A stator tooth's rear end needs a part that guides and insulates the coil's turns and holds the board that joins the coils. With heights from the steel and distances from the motor's axis, the tooth has a 5 mm wide shank from 17.8 to 27 mm, a yoke behind it within ±15°, a shoe before it that starts at 16.3, 7 mm wide up to 16.8 and then narrowing to the shank, a 1.5 mm square hole at 28.3, and two 1.2 mm pegs 0.2 high at 20.5 and 25.5; insulating film stands 2.5 mm up along both flanks. Four layers of 0.68 mm wire cross over the shank, the first two reaching furthest inward; the 1.2 mm thick board lies at 7.2 mm, with a 1.8 mm hole at 28.2 on the centreline and 1.3 mm holes 3.7 to each side for 1 mm terminal pins. A cover over the board leaves room up to 9.4 mm high and out to 30 mm. The winding runs at up to 150 °C, where its thermal switches trip, and 240,000 are needed a year.

Hot wire, soldering close by and this volume point to moulded PPS with 40% glass. A bridge 3.2 mm high covers the shank, above the film's 2.5 mm edges, and its rounded corners ease the wire over.

The inner wall is 4.8 mm high. Two full layers end at 3.2 + 2 × 0.68 = 4.56, so it holds them. The outer wall is 7.2 mm high, split into a post and two wings so that the wire's ends can leave between them; four layers end at 5.9, clear of the board.

Two blind seats of 0.99 mm grip the terminal pins. A 1.5 mm stud on the post passes the board and is heat-staked to a 2.6 mm head. Underneath, a 1.4 mm square peg finds the tooth's hole, and a pocket 8 × 2 × 1.6 mm clears the steel's pegs.

CAD program (build123d, mm):

```python
"""Rear tooth cap. With seats for two terminal pins, and the post that is heat-staked over the connection ring."""

from build123d import *

draft = 1
core_draft = 2
shank_w = 5
yoke_at = 27
shoe_root = 17.8
peg_at = 28.3
peg_hole = 1.5
tooth_interlock_at = 23
liner_t = 0.2
liner_out = 2.5
cap_edge_r, cap_inner_h, cap_outer_h = 0.7, 4.8, 7.2
cap_floor = liner_out + cap_edge_r
cap_inner_at, cap_inner_w, cap_outer_w, cap_end, cap_pocket = 16.4, 6, 13.2, 29.7, (8, 2, 1.6)
cap_post, cap_wing = (2.4, 4.4), (1.8, 1.4)  # the outer wall: a post in the middle and a wing at each side
stake_spot = (28.2, 0)
stake_d = 1.5
stake_head_d = 2.6
stake_head_h = 0.8
start_pin, finish_pin = (28.2, -3.7), (28.2, 3.7)  # terminals
terminal_d = 1
terminal_foot = 0.8
terminal_grip = 0.01  # the pin's knurled foot bites into the cap; the knurl isn't drawn
wire_d = 0.68
layers = (12, 12, 11, 8)
coil_outer = yoke_at - liner_t
coil_inner = coil_outer - layers[0] * wire_d
board_t = 1.2
UP = (Align.CENTER, Align.CENTER, Align.MIN)


def make_front_tooth_cap():
    """It keeps inside the tooth's outline, between the ends of the liners."""
    wing_y = cap_outer_w / 2 - cap_wing[1] / 2
    with BuildPart() as cap:
        with BuildSketch(Plane.YZ.offset(shoe_root - 0.5)) as bridge:
            Trapezoid(shank_w, cap_floor, 90 - draft, align=(Align.CENTER, Align.MIN))
            fillet(bridge.vertices().group_by(Axis.Y)[-1], cap_edge_r - liner_t)
        extrude(amount=yoke_at - shoe_root + 1.5)
        with BuildSketch():  # foot on the yoke
            foot = [(yoke_at + 0.1, wing_y), (yoke_at + cap_wing[0] - 0.1, wing_y), (cap_end - 0.25, finish_pin[1] + 0.4), (cap_end, cap_post[1] / 2)]
            Polygon(*[(x, -y) for x, y in foot], *foot[::-1], align=None)
        extrude(amount=cap_floor, taper=draft)
        with BuildSketch():  # wall on the shoe
            wall = [(cap_inner_at, cap_inner_w / 2), (shoe_root - (cap_inner_w - shank_w) / 2, cap_inner_w / 2), (coil_inner, shank_w / 2 + shoe_root - coil_inner)]
            Polygon(*[(x, -y) for x, y in wall], *wall[::-1], align=None)
        extrude(amount=cap_inner_h, taper=draft)
        with BuildSketch(), Locations((yoke_at, 0)):  # the wire's ends leave between the post and the wings
            RectangleRounded(*cap_post, 0.5, align=(Align.MIN, Align.CENTER))
            with Locations((0, wing_y), (0, -wing_y)):
                RectangleRounded(*cap_wing, 0.4, align=(Align.MIN, Align.CENTER))
        extrude(amount=cap_outer_h, taper=draft)
        with BuildSketch(), Locations((tooth_interlock_at, 0)):  # cores the bridge, and clears the last sheet's pegs
            SlotOverall(*cap_pocket[:2])
        extrude(amount=cap_pocket[2], taper=core_draft, mode=Mode.SUBTRACT)
        with BuildSketch(Plane.XY.reverse()), Locations((peg_at, 0)):  # a square peg keeps it in line with the tooth
            RectangleRounded(peg_hole - 0.1, peg_hole - 0.1, 0.3)
        extrude(amount=1.5, taper=core_draft)
    return cap.part


staked = True  # as it sits in the motor; the mould is made with False, as the head can't pass the board's hole

with BuildPart() as cap:
    add(make_front_tooth_cap())
    with Locations((*start_pin, terminal_foot), (*finish_pin, terminal_foot)):
        Cylinder((terminal_d - terminal_grip) / 2, cap_floor, align=UP, mode=Mode.SUBTRACT)
    with Locations((*stake_spot, cap_outer_h)):
        Cylinder(stake_d / 2, board_t, align=UP)
    with Locations((*stake_spot, cap_outer_h + board_t)):
        if staked:
            Cone(stake_head_d / 2, stake_d / 2, stake_head_h, align=UP)
        else:  # its taper leads the ring onto the pins
            Cone(stake_d / 2, stake_d / 4, 2.6, align=UP)

result = cap.part
```
